Seven links turn on a flat lever in a pipetting robot. Each needs a pivot that stays in the lever for good.

Measured from the lever's back face:
- The lever is stainless steel, 1.5 mm thick, with a reamed 3.0 mm hole. At the back the hole widens to 3.8 mm over 0.4 mm.
- The link, also stainless, is 1.5 mm thick, lies on the lever's front and has a reamed 4.0 mm hole. It must turn freely and not come off.
- The back face passes another part at 0.05 mm, but only round the lever's own pivot, where none of the seven pins comes. Behind the pins 2.05 mm is free.
- In front there is 20 mm of free space.
- Load is up to 33 N across the pivot; the link swings through about 130°.
- No regular oiling: samples are near.
- Seven per machine, 1,050 a year.

Stainless turning dry on stainless tends to gall, so the pivot is phosphor bronze. At 33 N on 3.97 x 1.5 mm the pressure is only 5.5 MPa, which bronze stands without regular oil.

It is turned from bar in one setting, with three diameters:
- A head of 6 mm, 1.2 mm thick, keeps the link on.
- A bearing length of 3.97 mm diameter runs with 0.03 mm of play. It is 1.6 mm long, so the 1.5 mm link stays free when the shoulder sits hard on the lever.
- A 2.99 mm spigot goes through the lever.

The spigot is turned 0.12 mm too long. Staking spreads that metal into the widened mouth of the hole and fills it flush. A common M3 nut, 2.4 mm high, would hit at the back, where 2.05 mm is free. A low riveted head would clear, but the flush end keeps the whole gap.

The model, in build123d:

```python
"""Knee pin."""

from functools import cache
from build123d import *

def at(axis, u, v, w):
    return Vector(*{"x": (w, u, v), "y": (u, w, v), "z": (u, v, w)}[axis[-1]])


def way(axis):
    return at(axis, 0, 0, -1 if axis[0] == "-" else 1)


def row(first, pitch, count):
    return [first + pitch * k for k in range(count)]


def turned(axis, profile, centre=(0, 0), mode=Mode.ADD):
    """Revolves a profile of (diameter, place along the axis) corners."""
    sketch = Face(Wire.make_polygon([at(axis, centre[0] + d / 2, centre[1], w) for d, w in profile]))
    revolve(sketch, Axis(at(axis, *centre, 0), way(axis)), mode=mode)


CARRIER_X = (-34.5, 32)
LINK_T = 1.5
LINK_PLAY = 0.05
PIN_D = 3.97
STAKE = 0.4
PIVOT_X = CARRIER_X[1] + 2
LEVER_X, RIB_X, LINKS_OUT = row(PIVOT_X + LINK_PLAY, LINK_T + LINK_PLAY, 3)


def knee_pin(*tail):
    head = LINKS_OUT - LEVER_X
    turned("x", [(0, head + 1.2), (6, head + 1.2), (6, head), (PIN_D, head), (PIN_D, LINK_T), (2.99, LINK_T), *tail, (0, tail[-1][1])])


@cache
def make_knee_pin():
    # Drawn as staked. As turned, the 2.99 spigot runs straight on to x = -0.12; x = 0 is the lever's back face
    with BuildPart() as p:
        knee_pin((2.99, STAKE), (2.99 + 2 * STAKE, 0))
    return p.part


result = make_knee_pin()
```
